This housing holds the left ultrasonic sensor of a robotic mower, on top of the skirt near the nose. The datum is its rear screw, on the skirt's flat seat.

- Skirt holes: the datum; a second screw 44 mm ahead and 26 mm inward; an 18 mm lead hole 18 mm ahead.
- Transducer in a rubber sleeve of 18 mm diameter: face centre 71.2 mm ahead, 7 mm inward and 16 mm up, aimed forward and 14.5° toward the mower's centre line.
- Circuit board 42 × 34 × 1.6 mm, underside 10 mm up, with screw holes 30 mm ahead and 12 mm to either side.
- A 2 mm floor plate is bonded in, level with the seat.
- The hood's opening runs at least from 22 mm behind to 83 mm ahead, and from 27 mm outward to 40 mm inward; from 24 to 12 mm ahead, its inner side slopes out to 27 mm inward, and stays there to the rear.
- Sun and splashing water; 20,000 a year.

The pod is a small roof over a board, open below for assembly. I mould it in ASA, which keeps its colour and toughness in the sun, with 2.5 mm walls.

The transducer's angle shapes the plan. I set the front wall at the same 14.5°, so that the 18 mm seat goes through it squarely and the sleeve bears evenly all round. That seat lies across the mould's opening, so a slide forms it, drawn straight out along the transducer's axis.

Everything else hangs from the roof and draws downward. Two 7.6 mm bosses take the screws from the skirt and reach down to the floor plate. Two 5.4 mm bosses end at the board's top face, 11.6 mm up, so the board is screwed on from below before the floor closes it in. A ledge round the lower edge, 1.3 mm in from the outside and 2 mm deep, seats that floor for bonding. Three low ribs cross the outside, and a flat field is raised on the roof; under these the plastic is about 4 mm thick instead of 2.5. That is too much: it cools slowly and can leave sink marks on the outside. Ribs and field must come down to 0.5 mm high, which leaves 3 mm of plastic.

CAD program (CadQuery, mm):

```python
"""Left pod, placed as on the mower: the brief's datum is at (-328, -101, 180), ahead is -x and inward is +y."""

import math
import cadquery as cq


def polar(radius, degrees, about=(0, 0)):
    return (about[0] + radius * math.cos(math.radians(degrees)), about[1] + radius * math.sin(math.radians(degrees)))


def rectangle(x0, x1, y0, y1, radius=0):
    return [(x0, y0, radius), (x1, y0, radius), (x1, y1, radius), (x0, y1, radius)]


DRAFT = math.tan(math.radians(1.5))
FINE_DRAFT = math.tan(math.radians(0.7))  # ribs, bosses and bores
POD_Z, POD_TOP = 180, 212
POD_WALL = 2.5
POD = [(-311, 78, 10), (-311, 124, 12), (-408, 124, 7), (-392, 62, 6), (-354, 64, 6), (-343, 78, 6)]
POD_SCREWS = [(-328, 101), (-372, 75)]
POD_FLOOR = 2
POD_LEDGE = 1.3
POD_RIBS = (-381, -371, -361)
SONAR_AT, SONAR_TOE, SONAR_D = (-399.2, 94, 196), 14.5, 18
SONAR_BOARD_AT = (-358, 101, 190)
SONAR_HOLES = [(0, -12), (0, 12)]
BOARD_THICK = 1.6


def handed(corners, side):
    return [(x, side * y, r) for x, y, r in corners]


def outline(corners, grow=0, z=0):
    """The edges of a closed outline through corners (x, y, radius), grown outward by grow."""
    points = [cq.Vector(c[0], c[1], z) for c in corners]
    turn = math.copysign(1, sum(a.cross(b).z for a, b in zip(points, points[1:] + points[:1])))
    bends = []
    for i, corner in enumerate(corners):
        a = (points[i] - points[i - 1]).normalized()
        b = (points[(i + 1) % len(points)] - points[i]).normalized()
        point = points[i] + cq.Vector(a.y + b.y, -a.x - b.x, 0) * (turn * grow / (1 + a.dot(b)))
        if not corner[2]:
            bends.append([point])
            continue
        radius = max(corner[2] + grow * turn * math.copysign(1, a.cross(b).z), 0.4)
        half = math.acos(a.dot(b)) / 2
        reach = radius * math.tan(half)
        bends.append([point - a * reach, point + (b - a).normalized() * (radius / math.cos(half) - radius), point + b * reach])
    edges = []
    for bend, after in zip(bends, bends[1:] + bends[:1]):
        if len(bend) == 3:
            edges.append(cq.Edge.makeThreePointArc(*bend))
        if (after[0] - bend[-1]).Length > 1e-6:
            edges.append(cq.Edge.makeLine(bend[-1], after[0]))
    return edges


def flank(a, b):
    """The ruled face between two edges: a plane or a cone where they allow it."""
    p, q, r, s = a.startPoint(), a.endPoint(), b.endPoint(), b.startPoint()
    if a.geomType() == "LINE":
        return cq.Face.makeFromWires(cq.Wire.makePolygon([p, q, r, s], close=True))
    low, high = a.arcCenter(), b.arcCenter()
    start, end = (p - low).normalized(), (q - low).normalized()
    axis = start.cross(end).normalized()
    same_span = (start - (s - high).normalized()).Length + (end - (r - high).normalized()).Length < 1e-6
    if same_span and (high - low).cross(axis).Length < 1e-6:
        section = cq.Wire.makePolygon([p, s, high, low], close=True)
        sector = cq.Solid.revolve(section, [], math.degrees(start.getAngle(end)), low, low + axis)
        return next(face for face in sector.Faces() if face.geomType() == "CONE")
    return cq.Face.makeRuledSurface(a, b)


def lofted(rings):
    """A ruled loft through flat outlines that have the same edges."""
    faces = [cq.Face.makeFromWires(cq.Wire.assembleEdges(ring)) for ring in (rings[0], rings[-1])]
    for low, high in zip(rings, rings[1:]):
        faces += [flank(a, b) for a, b in zip(low, high)]
    return cq.Workplane(obj=cq.Solid.makeSolid(cq.Shell.makeShell(faces)).fix())


def drafted(corners, z0, z1, grow=0, slope=DRAFT):
    """The outline at z0, narrowing toward z1."""
    return lofted([outline(corners, grow, z0), outline(corners, grow - slope * abs(z1 - z0), z1)])


def pin(d, z0, z1, at=(0, 0), slope=0):
    """A cylinder of diameter d at z0 that narrows toward z1 by slope."""
    return (
        cq.Workplane("XZ")
        .polyline([(0, z0), (d / 2, z0), (d / 2 - slope * abs(z1 - z0), z1), (0, z1)])
        .close()
        .revolve(360, (0, 0), (0, 1))
        .translate((at[0], at[1], 0))
    )


def pod_top(short):
    """The pod's plan, shortened at the rear."""
    return [(x - short * (x > -320), y, r) for x, y, r in POD]


def pod_room(side):
    levels = [(POD, POD_Z - POD_WALL, 0), (POD, POD_TOP - 11, -1), (pod_top(10), POD_TOP - 1.5 - POD_WALL, -2.1)]
    room = lofted([outline(handed(corners, side), grow - POD_WALL, z) for corners, z, grow in levels])
    return (
        room.edges()
        .filter(lambda e: e.startPoint().z > POD_Z and abs(e.startPoint().z - e.endPoint().z) < 0.01)
        .fillet(2)
    )


def pod_body(side, depth=0):
    nose = pod_top(7)
    levels = [(POD, POD_Z - abs(depth), 0), (POD, POD_TOP - 10 - depth / 3, -1), (nose, POD_TOP - 4 - depth * 0.7, -1.8), (nose, POD_TOP - 1.5 - depth, -5)]
    return lofted([outline(handed(corners, side), grow - depth, z) for corners, z, grow in levels])


def sonar_place(side):
    x, y, z = SONAR_AT
    return cq.Plane(origin=(x, side * y, z), normal=(*polar(1, 180 + side * SONAR_TOE), 0))


side = -1

x, y, z = SONAR_BOARD_AT
pod = pod_body(side)
for rib_x in POD_RIBS:
    band = drafted(rectangle(rib_x - 3.9, rib_x + 3.9, -200, 200), POD_Z, POD_TOP - 0.8, 0, FINE_DRAFT)
    pod = pod.union(pod_body(side, -1.4).intersect(band))
pod = pod.union(drafted(handed([(-324, 89, 5), (-324, 113, 5), (-400, 113, 2), (-394, 89, 2)], side), POD_TOP - 2.5, POD_TOP - 0.2))
pod = pod.cut(pod_room(side))
pod = pod.cut(drafted(handed(POD, side), POD_Z, POD_Z + POD_FLOOR, -POD_LEDGE))
for px, py in POD_SCREWS:
    pod = pod.union(pin(7.6, POD_TOP - 3, POD_Z + POD_FLOOR, (px, side * py), FINE_DRAFT))
for px, py in POD_SCREWS:
    pod = pod.cut(pin(2.9, POD_Z, POD_TOP - 6, (px, side * py), FINE_DRAFT / 2 + 0.003))
for px, py in SONAR_HOLES:
    pod = pod.union(pin(5.4, POD_TOP - 3, z + BOARD_THICK, (x + px, side * y + py), FINE_DRAFT))
for px, py in SONAR_HOLES:
    pod = pod.cut(pin(1.8, z, z + 9, (x + px, side * y + py)))
pod = pod.cut(cq.Workplane(sonar_place(side)).workplane(offset=-4.5).circle(SONAR_D / 2).extrude(7.5))

result = pod
```
